- Fixed half of a stove door's pivot: it holds an M3 pivot screw to the front panel. Two per door, one above and one below, so 4,000 a year.
- Datum: the upright pivot axis, and the door's mid-height.
- The panel's outer face is 6 mm behind the axis. It is 1 mm titanium sheet, flat from 16 mm on the doorway's side to 4 mm on the other, where a bend begins.
- The door's own ears end 63 mm above and below mid-height. A 0.6 mm washer lies between them and this piece.
- The screw's head, 5.6 in diameter and 2.4 high, sits on the side away from the door's ears.
- The door weighs about 4 N, centred 104 mm from the axis. Standing open, it pulls the upper pivot off the panel with 3.3 N.
- It is fixed for good, next to a fire.

An L-shaped strip is enough: a foot on the panel and one ear across the pivot axis. I make it from 1.5 mm titanium grade 2, so that it can be spot welded to the panel and the ear is stiffer than the panel's own sheet.

The strip is 8 mm wide, which takes it right up to the panel's bend and leaves 2.4 mm of metal each side of the 3.2 mm hole. The foot runs away from the door's ears and has 18 mm of flat for the welds. The ear stands 10 mm high with rounded corners.

With the hole 6 mm up, the screw's head just clears the inside of the bend, by 0.2 mm.

The strip is cut and bent first, and the ear drilled afterwards. The hole's edge is only 1.4 mm from the bend, so a hole cut in the flat would be pulled out of round, and drilling also puts it at the right height.

The part in OpenSCAD (millimetres):

```openscad
/*
Frame leaf, lying on its foot.

z = 0 is the panel's outer face, and the pivot axis runs along x at y = 0, z = 6.
x points away from the door's mid-height, which lies at x = -75.6.
*/

$fn = 96;
eps = 0.01;

STOUT = 1.5;  // thickness and inner bend radius of the strip
M3_HOLE = 3.2;
PIN_OUT = 6;
LEAF_W = 8;
LEAF_FOOT = 24;
EAR_R = 3.5;  // rounded corners of the ear

function arc(c, r, from, to, steps = $fn / 4) =
    [for (i = [0:steps]) let (a = from + (to - from) * i / steps)
        c + r * [cos(a), sin(a)]];

// Half a strip that bends up into an ear at +x.
module ear(length) {
    setback = 2 * STOUT;
    root = length / 2 - setback;
    top = PIN_OUT + LEAF_W / 2;
    outside = length / 2;
    inside = length / 2 - STOUT;

    intersection() {
        rotate([90, 0, 0])
            linear_extrude(LEAF_W, center = true)
                polygon(concat(
                    [[0, 0]],
                    arc([root, setback], setback, -90, 0),
                    [[outside, top], [inside, top]],
                    arc([root, setback], setback - STOUT, 0, -90),
                    [[0, STOUT]]
                ));
        translate([-eps, 0, 0])
            rotate([90, 0, 90])
                linear_extrude(length / 2 + 2 * eps)
                    hull() {
                        for (side = [-1, 1])
                            translate([side * (LEAF_W / 2 - EAR_R), top - EAR_R])
                                circle(EAR_R);
                        translate([-LEAF_W / 2, -eps])
                            square([LEAF_W, STOUT]);
                    }
    }
}

// A strip that is welded on, with a pierced ear at one end or both. The pivot lies along x.
module hinge_leaf(length, ends) {
    root = length / 2 - 2 * STOUT;

    difference() {
        union() {
            translate([-root, -LEAF_W / 2, 0])
                cube([2 * root, LEAF_W, STOUT]);
            for (s = ends)
                rotate([0, 0, s < 0 ? 180 : 0])
                    ear(length);
        }
        // pin
        translate([0, 0, PIN_OUT])
            rotate([0, 90, 0])
                cylinder(h = 2 * length, d = M3_HOLE, center = true);
    }
}

hinge_leaf(LEAF_FOOT, [-1]);
```
